Under the rear of a small robot a bought ball castor has to be held at the right height. Design its holder, 20 a year.

The datum is the underside of the base deck, 14 mm above the floor. The castor has a plain round cup, 18 mm in diameter and 9.5 mm high, that points up and ends inside a clearance hole in the deck. Below the cup is a 22 mm rim; the ball's lowest point is 6.5 mm under the rim's upper face. The cup has no thread or screw holes, and must not drop out when the robot is lifted.

Two countersunk M3 screws come down through the deck, 27 mm apart with the castor midway, and reach 7 mm below it. The castor normally bears about 2 N, but all 14 N of the loaded robot if it is put down rear first.

Height is the one size that matters: 14 − 6.5 = 7.5 mm puts the ball on the floor. The rim bears on the holder's lower face, so weight goes straight up into the deck and no screw carries it.

It is a plain ring of acetal, turned and bored from rod. The 18.1 mm bore lets the cup slide in. An M3 set screw through the side, at mid-height, then keeps it from falling out.

The outside is 34 mm. That leaves 2 mm of material outside the two M3 threads and about 3 mm between them and the bore. The threads go right through, so the screws have 7 mm of grip in the plastic. All three are cut in a jig after turning.

The model, in build123d:

```python
"""Castor holder. Its lower face, where the castor's rim bears, lies on z = 0; the deck's underside is at z = HOLDER_H."""

from build123d import *

BASE_Z = 14
CASTOR_OUT = 6.5
HOLDER_D = 34
HOLDER_BORE, HOLDER_PITCH, HOLDER_SCREW = 18.1, 27, (3, 8)  # the cup slides in, and a set screw holds it
HOLDER_H = BASE_Z - CASTOR_OUT
EDGE = 0.3  # edge break of turned pieces
SIDES = (1, -1)  # right, left


def facing(point, way, across=(0, 0, 1)):
    return Location(Plane(Vector(point), x_dir=across, z_dir=way))


r, bore = HOLDER_D / 2, HOLDER_BORE / 2
with BuildPart() as holder:
    with BuildSketch(Plane.XZ):
        Polygon((bore + EDGE, 0), (r - EDGE, 0), (r, EDGE), (r, HOLDER_H), (bore, HOLDER_H), (bore, EDGE), align=None)
    revolve(axis=Axis.Z)
    with Locations(*[(s * HOLDER_PITCH / 2, 0, HOLDER_H) for s in SIDES]):
        Hole(1.5)  # M3
    with Locations(facing((0, r, HOLDER_H / 2), (0, 1, 0))):
        Hole(HOLDER_SCREW[0] / 2, r)  # M3, for the set screw

result = holder.part
```
